- Upright at the front right of a small camera drone. It joins two plates and holds one side of the camera.
- Datum: centre of the nose, on the bracket's inner face; x forward, y up.
- Top plate 2 mm thick, outer face at y 14; bottom plate 2.5 mm thick, outer face at y −14. Both end at x −2.2.
- Each plate is held by two M2 × 6 screws, at x −5 and −10, through the plate into the bracket.
- The camera is 19 mm wide and sits against the inner face. One M2 side screw clamps it at any tilt from 0 to 35°. Its axis is at x 8.7, y 0; shorter cameras sit further back, at x 1 to 4.5.
- A propeller guard passes 6 mm outboard of the inner face.
- Carries about 8 N down in a landing, plus knocks on the nose.
- 2,000 a year.

Two plates, a camera screw and knocks from ahead meet in one thin upright. I mill it from 7075-T6 flat bar, 3.5 mm thick. An M2 thread in that edge keeps 0.75 mm of metal on each side, and the screws engage 4 mm above and 3.5 mm below. The bracket stays at least 2.5 mm clear of the guard.

In side view it is a C, open to the rear, with a 14 mm nose radius that spans the full 28 mm height. Steps in the two jaws take the plates flush.

A tongue in the middle holds the camera: a 2.2 mm hole at x 8.7 for the usual camera, and a slot behind it for shorter ones. The tongue is thinned to 2 mm from outside, so the screw head sits in a 1.5 mm recess. Two slanted eyes lighten the C. The edge holes are drilled in line through the two jaws.

CAD program (build123d, mm):

```python
"""Nose bracket right."""

from build123d import *

BOTTOM_T, TOP_T = 2.5, 2
BODY_H = 28                             # over both plates
BRACKET_T, EDGE_BREAK = 3.5, 0.3
M2 = 2
M2_CLEAR = 2.2
SCREW_INSETS = (3, 8)                   # plate screws, from each step
CORNER_R = 0.8
NOSE_R, NOSE_STEP = BODY_H / 2, -2
JAW_END, JAW_TIP, JAW_Y = -14, -12.3, 7.6
RAMP_FROM, RAMP_TO = -3.5, -1.5
THROAT_X, THROAT_Y, THROAT_R = 8, 9, 3.8
TONGUE_TIP, TONGUE_W, TONGUE_T, TONGUE_R = -3, 6.4, 2, 1.8
RECESS_X, RECESS_R = 10.6, 6
PIVOT_X, PIVOT_SLOT = 8.7, (1, 4.5)     # the camera's M2 side screws clamp it at 0 to 35 degrees: in the hole, or a short camera in the slot
EYE_ENDS, EYE_W = ((2.4, 11.5), (6.3, 10.5)), 1.7
UP = (0, 0, 1)


def corners_at(sketch, *points):
    """The sketch's corners that lie nearest to the points."""
    return [sketch.vertices().sort_by_distance(Vector(*point))[0] for point in points]


def slot_between(a, b, width):
    """A slot with round ends about the points a and b."""
    return SlotCenterPoint((Vector(a) + Vector(b)) / 2, b, width, mode=Mode.PRIVATE)


def nose_outline():
    """The side view before the steps are cut: a C with the camera tongue in its throat."""
    tip = TONGUE_TIP + TONGUE_W / 2
    with BuildSketch() as outline:
        with BuildLine():
            CenterArc((0, 0), NOSE_R, 0, 90)
            Polyline((0, NOSE_R), (JAW_END, NOSE_R), (JAW_END, NOSE_R - BOTTOM_T), (JAW_TIP, JAW_Y), (RAMP_FROM, JAW_Y), (RAMP_TO, THROAT_Y),
                     (THROAT_X, THROAT_Y), (THROAT_X, TONGUE_W / 2), (tip, TONGUE_W / 2))
            CenterArc((tip, 0), TONGUE_W / 2, 90, 90)
            mirror(about=Plane.XZ)
        make_face()
        for x, y, radius in ((THROAT_X, THROAT_Y, THROAT_R), (THROAT_X, TONGUE_W / 2, TONGUE_R), (RAMP_TO, THROAT_Y, TONGUE_R), (RAMP_FROM, JAW_Y, CORNER_R)):
            fillet(corners_at(outline, (x, y), (x, -y)), radius)
    return outline.sketch


def nose_recess():
    """Thins the tongue from outside, so that the camera screws' heads lie below the bracket's face."""
    with BuildSketch() as recess:
        Polygon((RAMP_FROM, -TONGUE_W), (0, -THROAT_Y), (RECESS_X, -THROAT_Y), (RECESS_X, THROAT_Y), (0, THROAT_Y), (RAMP_FROM, TONGUE_W), align=None)
        fillet(recess.vertices().group_by(Axis.X)[-1], RECESS_R)
    return recess.sketch


def nose_eyes():
    """The two lightening eyes."""
    with BuildSketch() as eyes:
        add(slot_between(*EYE_ENDS, EYE_W))
        mirror(about=Plane.XZ)
    return eyes.sketch


def camera_slot():
    with BuildSketch() as slot:
        add(slot_between(*[(x, 0) for x in PIVOT_SLOT], M2_CLEAR))
    return slot.sketch


with BuildPart() as bracket:
    extrude(nose_outline(), BRACKET_T, dir=UP)
    extrude(nose_eyes(), BRACKET_T, dir=UP, mode=Mode.SUBTRACT)
    chamfer(bracket.edges().filter_by(Plane.XY), EDGE_BREAK)
    extrude(Plane.XY.offset(TONGUE_T) * nose_recess(), BRACKET_T, dir=UP, mode=Mode.SUBTRACT)
    extrude(camera_slot(), BRACKET_T, dir=UP, mode=Mode.SUBTRACT)
    with Locations((PIVOT_X, 0)):
        Hole(M2_CLEAR / 2)
    with Locations((NOSE_STEP, NOSE_R - TOP_T)):        # step for the top plate
        Box(NOSE_R, TOP_T, BRACKET_T, align=(Align.MAX, Align.MIN, Align.MIN), mode=Mode.SUBTRACT)
    with Locations((NOSE_STEP, BOTTOM_T - NOSE_R)):     # step for the bottom plate
        Box(NOSE_R, BOTTOM_T, BRACKET_T, align=(Align.MAX, Align.MAX, Align.MIN), mode=Mode.SUBTRACT)
    with Locations([Location((NOSE_STEP - inset, 0, BRACKET_T / 2), (90, 0, 0)) for inset in SCREW_INSETS]):
        Hole(M2 / 2)                                    # tapped M2 through both jaws

result = bracket.part
```
